Small nylon hinges carry a drone's foam-filled elevon. Screws don't hold in foam, and a leaf glued only to the 0.5 mm skin would peel, so each moving leaf needs a hard point.

- Leaf: 16 mm wide, reaching 16 mm aft of the hinge axis, 1.5 mm thick. Its top lies 1.5 mm above the axis, flush under the upper skin.
- Two countersunk wood screws, 2 x 6 mm, 4.5 mm to each side and 11.5 mm aft.
- Elevon: at least 11 mm deep inside at the axis, its faces closing by about 9° toward the tail. One shape must fit all hinges.
- Swing: 25° up and down. The wing's edge stands 1.2 mm ahead of the axis.
- Pull on one hinge: up to 60 N.

Six to an aircraft, 1,800 a year.

The block has to turn a screw load into a glue load that foam can bear. Mine is 32 mm wide and reaches 21 mm aft, twice the leaf's width. The sloping front leaves a floor of roughly 32 x 14 mm, on which 60 N is 0.13 MPa; the bare leaf would put 0.23 MPa on its 16 x 16 mm.

It is printed in nylon powder, which holds small screws and makes the sloping faces without a tool. Many fit in one build.

The top is flush with the leaf, which lies in a recess 1.5 mm deep with 0.2 mm of play, so the skin passes over both without a bump. The floor is parallel to the elevon's underside. The block is therefore 7.4 mm deep where the floor begins and about 5 mm at the rear (the floor's line would pass 8.5 mm under the top at the axis, but the block begins aft of that), and at the screws there are still 6.7 mm for 6 mm screws. Their 1.5 mm pilot holes go right through.

The front leans back by 30°, which clears the wing at 25° down. Rounded rear corners suit a pocket cut with a round tool.

The part in FreeCAD (millimetres):

```python
"""Hinge block. About the hinge's axis, z square to the upper skin; its floor and walls lie as the core's pocket does, and its front has the core's bevel."""

import math
import FreeCAD as App
import Part
from FreeCAD import Vector

PARTING = 0.08  # each skin stops this short of its parting plane, for the glue
PLAY = 0.2  # of the hinge leaf in its recess, on each side and at its end
TAIL_EDGE = 0.25  # the skins are trimmed flat at the parting plane, to this thickness at the trailing edge
SWEEP = 29.4
ROOT_CHORD, TIP_CHORD = 634, 312
TIP_X = 1405
UPPER = ((0, 0), (1, 1.45), (4, 2.95), (10, 4.4), (20, 5.45), (30, 5.7), (40, 5.3), (50, 4.4), (60, 3.3), (70, 2.34), (80, 1.56))  # per cent of chord
LOWER = ((0, 0), (1, 1.1), (4, 2.05), (10, 2.85), (20, 3.35), (30, 3.5), (40, 3.45), (50, 3.2), (60, 2.64), (70, 1.98))
HINGE_LINE = 0.75  # chord fraction
CUTOUT = (903, 1369)
ELEVON_GAP = 4
ELEVON_BEVEL = 30
ELEVON = (CUTOUT[0] + ELEVON_GAP, CUTOUT[1] - ELEVON_GAP)
LEAF_W, LEAF_LONG, LEAF_T, KNUCKLE_D, LEAF_SCREWS = 16, 16, 1.5, 3, ((-4.5, 11.5), (4.5, 11.5))
HINGE_BLOCK, HINGE_BLOCK_R, LEAF_PILOT = (32, 21, 8.5), 3, 1.5  # hard point in the elevon's core, under each moving leaf
CORE_NOSE = 2.2


def tan(degrees):
    return math.tan(math.radians(degrees))


def chord(x):
    return ROOT_CHORD + (TIP_CHORD - ROOT_CHORD) * x / TIP_X


def chord_y(x, u):
    return x * tan(SWEEP) + u * chord(x)


def ordinate(u, up):
    """Height of the section's rear over its chord; it runs straight from the last but one row to the trailing edge."""
    rows = UPPER if up > 0 else LOWER
    start, high = rows[-2]
    return high * (1 - u) / (100 - start)


def surface(x, u, up):
    return Vector(x, chord_y(x, u), up * (PARTING + TAIL_EDGE + chord(x) * ordinate(u, up)))


def tail_normal(up):
    """Upward normal of the flat rear part of a skin."""
    a, b, c = surface(ELEVON[0], 0.8, up), surface(ELEVON[1], 0.8, up), surface(ELEVON[0], 0.95, up)
    return (b - a).cross(c - a).normalize()


BAY = tail_normal(-1)
CORE_TOP = tail_normal(1)

# The core's pocket is square to the lower skin, so it is tilted about the hinge's axis
along = (surface(ELEVON[1], HINGE_LINE, 1) - surface(ELEVON[0], HINGE_LINE, 1)).normalize()
aft = CORE_TOP.cross(along)
tilt = math.degrees(math.atan2(-BAY.dot(aft), BAY.dot(CORE_TOP)))
level = App.Placement(Vector(0, 0, 0), App.Rotation(Vector(1, 0, 0), tilt))

wide, long, deep = HINGE_BLOCK
top = KNUCKLE_D / 2

# Side profile with the bevelled front, overlong at the top
bevel_run = deep * tan(ELEVON_BEVEL)
profile = Part.makePolygon([
    Vector(-wide / 2, CORE_NOSE + bevel_run, top - deep),
    Vector(-wide / 2, long, top - deep),
    Vector(-wide / 2, long, top + deep),
    Vector(-wide / 2, CORE_NOSE - bevel_run, top + deep),
    Vector(-wide / 2, CORE_NOSE + bevel_run, top - deep),
])
hard_point = Part.Face(profile).extrude(Vector(wide, 0, 0))

# Upright edges at the rear
corners = [
    e for e in hard_point.Edges
    if abs(e.CenterOfMass.y - long) < 0.001 and abs(abs(e.CenterOfMass.x) - wide / 2) < 0.001
]
hard_point = hard_point.makeFillet(HINGE_BLOCK_R, corners)
hard_point = hard_point.transformed(level.toMatrix())

# Trim flush with the upper side of the leaf
hard_point = hard_point.cut(Part.makeBox(2 * wide, 3 * long, 2 * deep, Vector(-wide, -long, top)))

# Recess for the leaf, and its screws' pilot holes
recess_w = LEAF_W + 2 * PLAY
hard_point = hard_point.cut(Part.makeBox(recess_w, LEAF_LONG + PLAY, LEAF_T, Vector(-recess_w / 2, 0, top - LEAF_T)))
for x, y in LEAF_SCREWS:
    hard_point = hard_point.cut(Part.makeCylinder(LEAF_PILOT / 2, deep, Vector(x, y, -deep)))

result = hard_point
Part.show(result)
```
